Tubes of 3.18 mm outside diameter are sealed into the 1/4-28 ports of a solvent bottle cap by a small ring round each tube, six to a cap and 18,000 a year. Taking the port's flat PTFE floor as datum, the hole is 5.5 mm wide up to 1.4 mm and threaded above that. A hollow nut comes down round the tube until its tip is 2.8 mm above the floor, and may go 0.5 mm further when retightened, where the ring should stop it. The nut's inner cone is 4.4 mm wide at the tip and narrows upward at 8° a side for 2.6 mm. It pushes with about 120 N when set by finger and 315 N at most. The ring must seal on the floor and grip the tube against 5 bar, in acetonitrile, alcohols and water.

The ring has to deform round the tube yet resist the solvents, which suits ETFE. It is turned from rod so that the sealing face is cut clean and flat.

The bore is 3.2 mm, a snug fit on the tube. The base is 5.1 mm across, to pass the thread, and 2.3 mm high, exactly where the retightened nut should land.

Above it a cone of 3° a side rises to 4.7 mm. It is slimmer than the nut's, so the nut touches only the nose. There the wall is 0.45 mm, and the nut closes it by 0.1 mm a side onto the tube.

The face covers 12.4 mm². Finger force gives about 10 MPa on the floor. The full 315 N gives 25 MPa and beds the ring into the PTFE, so the joint may need retightening.

CAD program (FreeCAD, mm):

```python
"""Ferrule."""

from math import radians, tan

import FreeCAD as App
import Part
from FreeCAD import Vector

PORT_DEPTH = 8.5
TUBE_8 = 3.2
NUT_DEPTH = 5.7
TAKE_UP = 0.5  # left for retightening; then the nut's tip lands on the ferrule's base and spares the tube
FERRULE_D, FERRULE_L, FERRULE_NOSE = 5.1, 4.7, 0.45
FERRULE_ANGLE = 3  # slimmer than the nut's cone, which closes the nose and leaves the nut's thin mouth free
FERRULE_BASE = PORT_DEPTH - NUT_DEPTH - TAKE_UP


def cone_r(tube, z, angle=FERRULE_ANGLE):
    """Radius, at z above the port floor, of a cone through the ferrule's nose."""
    return tube / 2 + FERRULE_NOSE + (FERRULE_L - z) * tan(radians(angle))


tube = TUBE_8

base = Part.makeCylinder(FERRULE_D / 2, FERRULE_BASE)
nose = Part.makeCone(cone_r(tube, FERRULE_BASE), cone_r(tube, FERRULE_L), FERRULE_L - FERRULE_BASE, Vector(0, 0, FERRULE_BASE))
bore = Part.makeCylinder(tube / 2, FERRULE_L + 2, Vector(0, 0, -1))
ferrule = base.fuse(nose).cut(bore).removeSplitter()

result = ferrule
Part.show(result)
```
